This beam carries the wheels of one rubber track on a slope mower. It is welded to the outer face of a side plate, 88 mm inboard of the track's middle plane. Measure from that plane, at the height of the end axles and midway between them.

- Two idlers, 160 mm across, at ±304 mm. Their axles must slide 45 mm, from 278 to 323, to fit and tension the track.
- A 130 mm roller in the middle, its axle 15 mm lower.
- All rims are 22 mm wide. M10 bolts clamp the axles' outer ends, about 32 mm outboard.
- A separate cheek, welded underneath 35 mm inboard, holds the inner ends.
- Two gussets brace the beam's top to the side plate.

The track's guide lugs pass 57 mm from the idlers' axes. The side load is 1,075 N at the floor, 145 mm below the beam's top. Make 1,200 a year, for left and right, to work in mud.

One fold gives both things the beam must be: a shelf, 123 mm wide, that reaches out from the side plate, and an outer flange that holds the axles. It is laser-cut from 3.04 mm S235.

The side load twists the shelf with 1,075 × 0.145 = 156 N m. Along the 628 mm seam the sheet alone would see 161 MPa, below its 235 MPa yield, and the gussets relieve it.

The flange is 73 mm high and 698 mm long. Its ends are rounded to 33 mm, so with the idlers at 304 mm they stay inside the 57 mm sweep of the guide lugs. Slots 11 mm wide let the idlers' bolts slide 45 mm, and the roller has a plain 11 mm hole.

The wheels stand higher than the shelf, so it has 30 mm wide openings for their 22 mm rims. The idlers' openings start at 200 mm, which leaves the rims 3.6 mm to spare along the slide. If they started at 205 mm, their round ends would catch the edges of the rims about 1.4 mm before the axles reach 278 mm. Both ends are alike; turned round, the same piece serves the other side.

The model, in CadQuery:

```python
"""Track beam. The shelf and its outer flange, alike at both ends; the origin is on the track's middle plane at the height of the end axles."""

import cadquery as cq

PLATE, PLATE_R = 3.04, 3.2
M10_HOLE = 11
TRACK_X = 385
TRACK_TREAD = 25
IDLER_R = 80
ROLLER_R = 65
AXLE_Z, ROLLER_Z = TRACK_TREAD + IDLER_R, TRACK_TREAD + ROLLER_R
FRAME_X = 297
BEAM_X, BEAM_TOP, BEAM_END_Y, BEAM_END_R, BEAM_WEB_Y = 420, 145, 316, 33, 314
AXLE_SLOT, WHEEL_SLOT_W, ROLLER_SLOT, IDLER_NOTCH_Y = (278, 323), 30, 124, 200


def folded_shelf(inner, outer, top):
    """The folded sheet: a shelf with its outer edge bent down."""
    bend = PLATE + PLATE_R
    return (
        cq.Workplane("XZ")
        .moveTo(outer, top / 2)
        .lineTo(outer, top - bend)
        .tangentArcPoint((outer - bend, top), relative=False)
        .lineTo(inner, top)
        .lineTo(inner, top - PLATE)
        .lineTo(outer - bend, top - PLATE)
        .tangentArcPoint((outer - PLATE, top - bend), relative=False)
        .lineTo(outer - PLATE, top / 2)
        .close()
        .extrude(BEAM_WEB_Y, both=True)
    )


def beam_flange(outer):
    """A round-ended flange about the end axles, with their slots and the roller's hole."""
    return (
        cq.Workplane("YZ", origin=(outer, 0, 0))
        .slot2D(2 * (BEAM_END_Y + BEAM_END_R), 2 * BEAM_END_R)
        .pushPoints([(s * sum(AXLE_SLOT) / 2, 0) for s in (1, -1)])
        .slot2D(AXLE_SLOT[1] - AXLE_SLOT[0] + M10_HOLE, M10_HOLE)
        .pushPoints([(0, ROLLER_Z - AXLE_Z)])
        .circle(M10_HOLE / 2)
        .extrude(-PLATE)
    )


inner, outer, top = FRAME_X - TRACK_X, BEAM_X - TRACK_X, BEAM_TOP - AXLE_Z
wheel_slots = (
    cq.Workplane("XY", origin=(0, 0, top))
    .slot2D(ROLLER_SLOT, WHEEL_SLOT_W, 90)
    .pushPoints([(0, BEAM_WEB_Y), (0, -BEAM_WEB_Y)])
    .slot2D(2 * (BEAM_WEB_Y - IDLER_NOTCH_Y), WHEEL_SLOT_W, 90)
    .extrude(-PLATE)
)
beam = folded_shelf(inner, outer, top).union(beam_flange(outer)).cut(wheel_slots)

result = beam
```
